Four threaded inserts in the foot of each epoxy column hold it down on a steel frame. The column carries two 24 kV terminals; the inserts are at earth potential, with live copper from 170 mm above the foot.

The foot's underside is the datum. M10 screws come up from below and reach 16.4 mm in. They sit 63.7 mm from the column's axis at the front and 62.3 mm at the back. The column is 150 mm across with a 94 mm bore, and a stack of cast-in rings, 136 mm across, begins 37 mm up. Resin must flow all round the insert.

In a short circuit the column tips on its rim, which pulls the worst screw with 2.1 kN; the contact spring adds 0.6 kN. The resin is cast hot round the insert and must never let it go. Three columns to a unit make 6,000 pieces a year.

A screw thread in epoxy would strip or crack, so the load goes into metal first and then spreads over a large bonded surface. Brass turns fast from bar, which suits 6,000 a year, and needs no coating against rust.

The insert is 15 mm across and 34 mm long. At the front that leaves 3.8 mm of resin to the column's outside, and 3 mm under the rings. Over its side, 2,700 / (3.14 x 15 x 34) = 1.7 MPa of shear reaches the resin. A groove 1 mm deep, halfway up, gives the resin a shoulder to hold as well. There, 1.5 mm of brass remains outside the thread, 54 mm², which sees 50 MPa from the same pull.

The M10 thread is 22 mm deep, so the screw cannot bottom. The upper end is closed against resin and rounded to 3.5 mm, as a sharp edge would raise both the electric field and the stress in the epoxy. The lower end lies flush with the foot, so the screw clamps brass on steel.

CAD program (CadQuery, mm):

```python
"""Foot insert."""

import cadquery as cq

COARSE = {3: 0.5, 4: 0.7, 5: 0.8, 6: 1, 8: 1.25, 10: 1.5, 12: 1.75, 16: 2}
INSERT_D, INSERT_L, INSERT_TAP = 15, 34, 22


def tapped(d, depth, spare=3):
    """The room of a blind tapped hole that runs up from z = 0, drilled so many pitches deeper."""
    core, drilled = (d - COARSE[d]) / 2, depth + spare * COARSE[d]
    return (
        cq.Workplane("XZ")
        .polyline([(0, 0), (d / 2, 0), (d / 2, depth), (core, depth), (core, drilled), (0, drilled + 0.6 * core)])
        .close()
        .revolve(360, (0, 0), (0, 1))
    )


def insert_bar():
    r = INSERT_D / 2
    rounding = 3.5
    return (  # with a groove for the resin; the knurl on its side is not drawn
        cq.Workplane("XZ")
        .lineTo(r, 0)
        .lineTo(r, 13)
        .lineTo(r - 1, 14)
        .lineTo(r - 1, 18)
        .lineTo(r, 19)
        .lineTo(r, INSERT_L - rounding)
        .tangentArcPoint((r - rounding, INSERT_L), relative=False)
        .lineTo(0, INSERT_L)
        .close()
        .revolve(360, (0, 0), (0, 1))
    )


result = insert_bar().cut(tapped(10, INSERT_TAP))
```
